A vehicle's mains cable runs out at the rear between guide rollers. The roller bracket unbolts for service, and this part is its fixed mounting on the chassis.

- It is welded to the rear face of a beam that is 100 mm high, with 2 mm walls.
- The bracket's upright plate, 6 mm thick, lies flat against its outer side, which faces sideways, and starts 2 mm behind the beam. It is fixed with M8 bolts from that side; the plate will be drilled to suit.
- There is no access to nuts behind it.
- It may reach 100 mm behind the beam, and not above or below it.
- The cable can pull with 200 N in any direction, 165 mm above the beam's mid-height.
- Quantity 24 a year; painted with the chassis.

A sideways pull tries to peel the bracket off: 200 N × 0.165 m = 33 N·m. With no access for nuts, the threads must be in this part, and that sets its thickness.

I choose a laser-cut S235 plate of 10 mm, which gives M8 more than its own diameter of thread. It is 100 high, like the beam, so the weld runs the full height and reaches the beam's stiff corners instead of only its thin wall. It stands 85 mm out.

Two M8 threads lie 60 mm behind the beam, 23 and 78 mm above its underside. At 55 mm apart they share the moment as 33 / 0.055 = 600 N, little for an M8. The 60 mm leaves a spanner clear of the beam and 25 mm of plate behind the bolts. The plate is a rectangle with one bevelled edge, and no bends.

The weld on the outer side must not stand proud: the bracket's plate starts 2 mm behind the beam, and an ordinary 3 mm fillet would hold it off by 1 mm. So the lug's outer edge at the beam has a 3 mm bevel at 45 degrees, welded full and ground flush with the outer side. The inner side takes a plain fillet.

CAD program (build123d, mm):

```python
"""Guide lug, drawn flat in the vehicle's coordinates: X runs to the rear, Y up from the ground.

The beam's rear face is at X = 2730 and its underside at Y = 262; the lug's outer side is at Z = 10.
"""

from build123d import *

def frame(x0, x1, y0, y1, radius=0):
    """The corners of a rectangle."""
    return [(x, y, radius) if radius else (x, y) for x, y in ((x0, y0), (x1, y0), (x1, y1), (x0, y1))]


RAIL = (50, 100, 2)
DECK_Z, DECK_T = 364, 2
FRAME_TOP = DECK_Z - DECK_T
FRAME_LOW = FRAME_TOP - RAIL[1]
REAR_X = 2730
RACK_PAD_T = 10
GUIDE_BOLTS = [(2790, z) for z in (285, 340)]
WELD_GROOVE = 3  # welded full and ground flush, so that the bracket's plate lies flat


def outline(corners):
    """A sketch through corners (x, y) or (x, y, radius)."""
    with BuildSketch(mode=Mode.PRIVATE) as sketch:
        with BuildLine():
            Polyline([c[:2] for c in corners], close=True)
        make_face()
        for x, y, radius in (c for c in corners if len(c) > 2):
            fillet(sketch.vertices().sort_by_distance((x, y, 0))[0], radius)
    face = sketch.sketch.face()
    return face if face.normal_at().Z > 0 else -face


corners = frame(REAR_X, REAR_X + 85, FRAME_LOW, FRAME_TOP)
t = RACK_PAD_T
holes = [(8, GUIDE_BOLTS)]
windows = ()

with BuildPart() as part:
    with BuildSketch():
        add(outline(corners) if isinstance(corners, list) else corners)
        for d, places in holes:
            with Locations(*places):
                Circle(d / 2, mode=Mode.SUBTRACT)
        if windows:
            add(list(windows), mode=Mode.SUBTRACT)
    extrude(amount=t)
    chamfer(part.edges().filter_by(Axis.Y).group_by(Axis.X)[0].sort_by(Axis.Z)[-1], WELD_GROOVE)  # the outer edge at the beam

result = part.part
```
